We need a tyre for the small wheels that drive and steer a floor toy. Each toy has two, so 400,000 a year.

The wheel's rim is a plain acetal cylinder, 14 mm across and 4 mm wide, without flanges. The axle runs 9 mm above the floor. Ribs stand 2.3 mm either side of the wheel's middle plane. Each wheel carries about 1.5 N on tile or wood. The driven one must push with up to 1 N without slipping, or the toy won't turn away from a wall. The tyre also gets dragged sideways as the wheels swivel, and it must stay on the rim and leave no marks.

Pushing 1 N with 1.5 N on the wheel asks for a friction of 0.67. Hard plastic on tile doesn't reach that; a soft thermoplastic elastomer should. It is injection moulded like any plastic, so it needs no curing.

Acetal takes glue badly, so the tyre holds by stretch. Its bore is 13.64 mm on a 14 mm rim, a stretch of 2.6%, which still lets it be pushed on by hand.

The outside is 18 mm across, to suit the axle's height, which leaves a wall of about 2.2 mm. The width is 3.8 mm, so the tyre stays inside the rim's edges and clear of the ribs. The outer corners have a 0.8 mm radius, so they slide rather than catch when the wheel is turned on the spot.

CAD program (build123d, mm):

```python
"""Tyre."""

import math
from build123d import *

DRIVE_R = 9
SKETCH_PLANES = {"x": Plane.YZ, "y": Plane.XZ, "z": Plane.XY}


def plane(axis, at):
    """The sketch plane across an axis: (y, z) on x, (x, z) on y, (x, y) on z."""
    return SKETCH_PLANES[axis].offset(-at if axis == "y" else at)


def contour(corners):
    """A closed wire through corners (u, v), or (u, v, radius) where rounded."""
    runs = []
    for before, here, after in zip(corners[-1:] + corners[:-1], corners, corners[1:] + corners[:1]):
        p = Vector(*here[:2])
        if len(here) < 3 or not here[2]:
            runs.append([p])
            continue
        a, b = (Vector(*before[:2]) - p).normalized(), (Vector(*after[:2]) - p).normalized()
        half = math.acos(a.dot(b)) / 2
        leg, crown = here[2] / math.tan(half), here[2] / math.sin(half) - here[2]
        runs.append([p + a * leg, p + (a + b).normalized() * crown, p + b * leg])
    edges = []
    for run, following in zip(runs, runs[1:] + runs[:1]):
        if len(run) == 3:
            edges.append(Edge.make_three_point_arc(*run))
        if (run[-1] - following[0]).length > 1e-6:
            edges.append(Edge.make_line(run[-1], following[0]))
    return Wire(edges)


def turned(axis, centre, profile):
    """A revolve of (radius, place along the axis[, rounding]) about an axis through centre."""
    way = Vector(*(float(axis == name) for name in "xyz"))
    base = plane(axis, 0)
    origin = base.from_local_coords(centre)
    return Solid.revolve(Plane(origin, base.x_dir, base.x_dir.cross(way)) * Face(contour(profile)), 360, Axis(origin, way))


with BuildPart() as tyre:
    add(turned("x", (0, 0), [(6.82, -1.9), (DRIVE_R, -1.9, 0.8), (DRIVE_R, 1.9, 0.8), (6.82, 1.9)]))

result = tyre.part
```
